Where a 16.5 mm supply lead enters an outdoor plug, this part keeps splashing water out (IP44) and stops the lead from slipping when someone tugs at it with 100 N. Depths are counted from the plug's mouth. It bears on a shoulder at 117 mm with a 19 mm hole, and on the floor of a screwed nut at 143 mm. Around it lies a ring of plastic fingers, with a bore of 25.8 mm at the shoulder and 24 mm at 140 mm, which the nut forces inward as it is tightened. Beyond the fingers the nut's inside narrows to 22.4 mm at its floor. It must work from -20 to +45 °C; 20,000 a year.

Sealing and holding both come from pressure on the jacket, so the part is a thick rubber tube. EPDM stands weather and stays soft in the cold. It is pressed in a mould, with the flash on an end face, away from the cable.

The bore is 15.7 mm, 0.8 mm under the cable's size, so the tube already hugs the lead before the nut is tightened. It is 26 mm long and reaches from shoulder to nut. Both ends are therefore pressed as well, which closes the way round the outside.

Outside it tapers from 26 mm to 24.8 mm, slightly larger than the fingers' bore, so that every bit of their travel squeezes rubber. The last 3 mm narrow to 22.4 mm to fit into the nut. Whether friction alone holds 100 N on a cold, greasy cable has to be tested.

The model, in CadQuery:

```python
"""Plug sleeve."""

import cadquery as cq

WALL = 3
HUG = 0.4
CABLE_D = 16.5
NUT_END = -146
SLEEVE_SEAT, SLEEVE_END, SLEEVE_R = -117, -140, 12  # rubber sleeve and collet


def turned(*points, arc=360):
    """A profile of (r, z) points, revolved about z."""
    return cq.Workplane("XZ").polyline(points).close().revolve(arc, (0, 0), (0, 1))


result = turned(
    (CABLE_D / 2 - HUG, SLEEVE_SEAT),
    (SLEEVE_R + 1, SLEEVE_SEAT),
    (SLEEVE_R + 0.4, SLEEVE_END),
    (SLEEVE_R - 0.8, NUT_END + WALL),
    (CABLE_D / 2 - HUG, NUT_END + WALL),
)
```
